- A short cloth loop under a finger, at the mouth of a therapy glove's fingertip pocket. It holds the finger against the glove's back while an actuator curls it.
- It is sewn to both edges of a flat back 25 mm wide. Heights count from the underside of that back toward the palm.
- Between two bending joints, 18 mm of the finger's length stays straight; the loop should not reach much beyond it.
- In front it meets the pocket's closed end, which is 25 mm wide and 21 mm deep. The next joint starts to bend about there, so cloth must not bunch up on the palm side.
- Inside go the finger, a 1.5 mm plate and a 2 mm lining: at least 64 mm round, the back included.
- Load: about 10 N, as the glove turns this length of finger against the load on its pad. Skin contact, sweat.
- Three in each glove, 90,000 a year.

The loop has to hold a finger softly but firmly and let a stiff one in, so it is 2 mm foam laminate with a plain-woven polyester face, cut on a steel-rule die and bent into a U when it is sewn. The yarns run round the finger, as a plain weave stretches on the bias. The face is bonded to the foam all over, which keeps its cut edges from fraying.

It is 17 mm long, which fits the 18 mm that stay straight between the joints. At the front edge the sides run straight for 8.5 mm and then turn into a half circle of 12.5 mm radius, 21 mm deep, to match the pocket. Inside, the sides, the arc and the back add up to 17 + 33 + 21 = 71 mm there. Over the whole length, these 7 mm of ease over the 64 asked would let the finger 3.5 mm off the back before the loop pulls. So each side is 3 mm shorter at the rear edge, tapering to nothing at the front. The 11 + 33 + 21 = 65 mm inside at the rear let the finger in without stretch.

On the palm side the front edge has a half-oval notch, 15 mm wide and 4 mm deep. It takes cloth away where the finger starts to fold. The loop's edges beside it stay whole, and the yarns behind it run unbroken round the finger and carry the pull into the seams.

The glove's stretch laminate would not hold the finger against the back. 4 N lengthen a 25 mm wide strip of it by half, so 2.7 N do it at 17 mm, and the load of 10 N puts 5 N on each side. The 50 mm of cloth round the finger would grow by more than 25 mm, and the finger would come over 12 mm off the back. The woven laminate may give no more than 5% under 5 N on a strip of 8.5 mm, as the rear half of the loop, which has the least ease, takes the pull. There the ease is 2.5 mm on average and the 46 mm of cloth grow by 2.3 mm, so the finger comes 2.4 mm off the back.

The back has to be as firm across the finger. It is stretch laminate, and the plate bonded under it is 14 mm wide, which leaves 5.5 mm of cloth free on each side. Under the loop's pull each side would grow by over half, and let the finger over 2.7 mm further off. The back's designer is asked for a laminate that stretches along the finger, for the joints, but gives no more across it than the loop's own cloth. That adds only 0.3 mm, 2.7 mm in all.

The model, in build123d:

```python
"""Finger loop. The open end of a finger's pocket, notched for the slit."""

from build123d import *

FAR = 100  # outlines run out to here, clear of the glove
CLOTH = 2  # foam with a plain-woven face, whose yarns run round the finger
WIDTH = {"thumb": 28, "index": 25, "middle": 25, "ring": 25, "little": 22}
SLEEVE_FLAT = 1
POCKET, LITTLE_POCKET = (58, 21, 16), (50, 18.5, 13.5)  # on the palm side: mouth to tip, and depth at both
LOOP_L, TAPER_L = 17, 18  # the pocket's first length, and the length over which it narrows
REAR_CUT = 3  # by which each side of the loop is shorter at the rear edge than at the front
SLIT_L, SLIT_W = 15, 4  # between loop and sleeve
THUMB_POCKET = ((0, 14, 15.5), (18, 15.5, 11), (33, 14.5, 7))  # along, half width, depth: 69 round inside at the joint, 57 at the nail


def bow_form(rows, wall=0):
    """A solid through rows (along, half width, depth), less the wall: straight sides and a half circle."""
    with BuildPart() as body:
        for along, half, depth in rows:
            with BuildSketch(Plane.YZ.offset(along)):
                with BuildLine():
                    bow = ThreePointArc((half - wall, depth - half), (0, depth - wall), (wall - half, depth - half))
                    Polyline(bow @ 0, (half - wall, -wall), (wall - half, -wall), bow @ 1)
                make_face()
        loft(ruled=True)
    return body.part


def through(sketch):
    with BuildPart() as prism:
        extrude(sketch, amount=FAR, both=True)
    return prism.part


def pocket(name):
    return LITTLE_POCKET if name == "little" else POCKET


def sleeve_rows(name):
    if name == "thumb":
        rows = THUMB_POCKET
    else:
        half, (length, deep, shallow) = WIDTH[name] / 2, pocket(name)
        rows = [(half - length + LOOP_L, half, deep), (-TAPER_L, half, deep), (0, half, shallow)]
    return [(along, half, depth, half - SLEEVE_FLAT) for along, half, depth in rows]


name = "middle"

end, half, depth, _ = sleeve_rows(name)[0]
rows = [(end - LOOP_L, half, depth - REAR_CUT), (end, half, depth)]
with BuildSketch() as slit:
    with Locations((end, 0)):
        Ellipse(SLIT_W, SLIT_L / 2 * WIDTH[name] / WIDTH["middle"])

with BuildPart() as loop:
    add(bow_form(rows))
    add([bow_form(rows, CLOTH), through(slit.sketch)], mode=Mode.SUBTRACT)

result = loop.part
```
